Inside a robot's forearm, the outermost of three concentric shafts takes up to 72 N m at 1,720 rpm from a gear wheel at the rear to a reducer at the front; 400 a year. From its rear end, the wheel (45 mm bore, 0.03 mm tight, 6 mm wide key) fills 0 to 33 mm and a 45 × 75 × 16 ball bearing 33 to 49. The wheel's rear face has a recess 62 mm wide and 6 mm deep round the shaft, and its bore grips only from 14 to 33 mm. Lip seals for 50 mm run at 50 to 58 and 644 to 652. The reducer's input, a 50 mm bore with a 6 mm keyway, reaches from 659 to 734 and must let the shaft slide, since the aluminium tube around grows more than steel. A 30 mm shaft turns inside at its own speed, in a needle cup 37 × 12 with a 4 mm seal at each end. Grease surrounds both ends.

Seals need a hard, ground surface at both ends of a long shaft, so I start from hardened and ground shafting, 50 mm outside with a 34 mm bore. It is sawn to 733 mm, and most of its length stays as delivered. The bore leaves 2 mm round the inner shaft.

Only the rear is cut down, to 45 mm for the wheel and the bearing. The step gives the bearing a shoulder, and a circlip groove near the end shuts wheel and bearing in against it. The bearing's seat is 0.01 mm larger, for a firm fit. Each end is bored and ground 16 mm deep for the needle cup and its seal.

Both keyseats are only 2.5 mm deep, since the wall is thin. The rear one overlaps the needle cup's seat by 3 mm. Taken there as a tube of 40 by 37 mm, the shaft sees 21 MPa at 72 N m. The front end has no shoulder and floats, with 1 mm left in the reducer's bore.

The part in FreeCAD (millimetres):

```python
"""Roll shaft, along z. Its rear end, from which the brief measures, lies at z = 237."""

import FreeCAD as App
import Part
from FreeCAD import Vector

CUP_FIT = 0.02
LIGHT_FIT = 0.01
# width, height, sunk, length
KEYS = {45: (6, 4, 2.5, 18), 50: (6, 4, 2.5, 56)}  # listed by shaft; smaller than DIN 6885 assigns, to spare the hollow shaft's walls
PILOT = 5
B6009_BORE, B6009_WIDTH = 45, 16
HK3012_D, HK3012_WIDTH = 37, 12
BEND_SEAL_WIDTH = 4
SHAFT_D, SHAFT_BORE, SHAFT_START, SHAFT_END = 50, 34, 237, 970
SHAFT_KEYS = ((259, 45), (926, 50))  # height, shaft diameter there
SHAFT_LEAD, CLIP_PLAY = 0.4, 0.1
WHEEL_CLIP_BORE, WHEEL_CLIP_WIDTH = 42.5, 1.75  # DIN 471
WHEEL_RECESS_WIDTH = 6
ROOT_X = 275


def rod(d, start, end):
    return Part.makeCylinder(d / 2, end - start, Vector(0, 0, start))


def ring_groove(d, start, end):
    return rod(2 * d, start, end).cut(rod(d, start, end))


def key_at(shaft_d, height):
    key_width, key_height, sunk, length = KEYS[shaft_d]
    x, r = shaft_d / 2 - sunk, key_width / 2
    low, high = height - length / 2 + r, height + length / 2 - r
    a, b = Vector(x, -r, low), Vector(x, -r, high)
    c, d = Vector(x, r, high), Vector(x, r, low)
    slot = Part.Wire([
        Part.LineSegment(a, b).toShape(),
        Part.Arc(b, Vector(x, 0, high + r), c).toShape(),
        Part.LineSegment(c, d).toShape(),
        Part.Arc(d, Vector(x, 0, low - r), a).toShape(),
    ])
    return Part.Face(slot).extrude(Vector(key_height, 0, 0))


def cup_seats():
    """Each end of a hollow shaft takes a lip seal, and then a needle cup."""
    depth = HK3012_WIDTH + BEND_SEAL_WIDTH
    return [rod(HK3012_D - CUP_FIT, start, start + depth) for start in (SHAFT_START, SHAFT_END - depth)]


ROLL_BEARING_X = ROOT_X - PILOT
BEARING_END = ROLL_BEARING_X + B6009_WIDTH


def shaft_steps():
    """The diameter, start and end of each length of a shaft."""
    return [(B6009_BORE, SHAFT_START, ROLL_BEARING_X),
            (B6009_BORE + LIGHT_FIT, ROLL_BEARING_X, BEARING_END),  # ground to k5
            (SHAFT_D, BEARING_END, SHAFT_END)]


steps = [rod(*step) for step in shaft_steps()]
piece = steps[0].multiFuse(steps[1:]).removeSplitter()

# both ends and the shoulder
rims = [e for e in piece.Edges if isinstance(e.Curve, Part.Circle)]
piece = piece.makeChamfer(SHAFT_LEAD, [
    e for e in rims
    if abs(e.Curve.Center.z - SHAFT_START) < 1e-3 or abs(e.Curve.Radius - SHAFT_D / 2) < 1e-3
])

for bore in (rod(SHAFT_BORE, SHAFT_START, SHAFT_END), *cup_seats()):
    piece = piece.cut(bore)

clip_at = SHAFT_START + WHEEL_RECESS_WIDTH - WHEEL_CLIP_WIDTH
piece = piece.cut(ring_groove(WHEEL_CLIP_BORE, clip_at - CLIP_PLAY / 2, clip_at + WHEEL_CLIP_WIDTH + CLIP_PLAY / 2))

for height, shaft_d in SHAFT_KEYS:
    piece = piece.cut(key_at(shaft_d, height))

result = piece
Part.show(result)
```
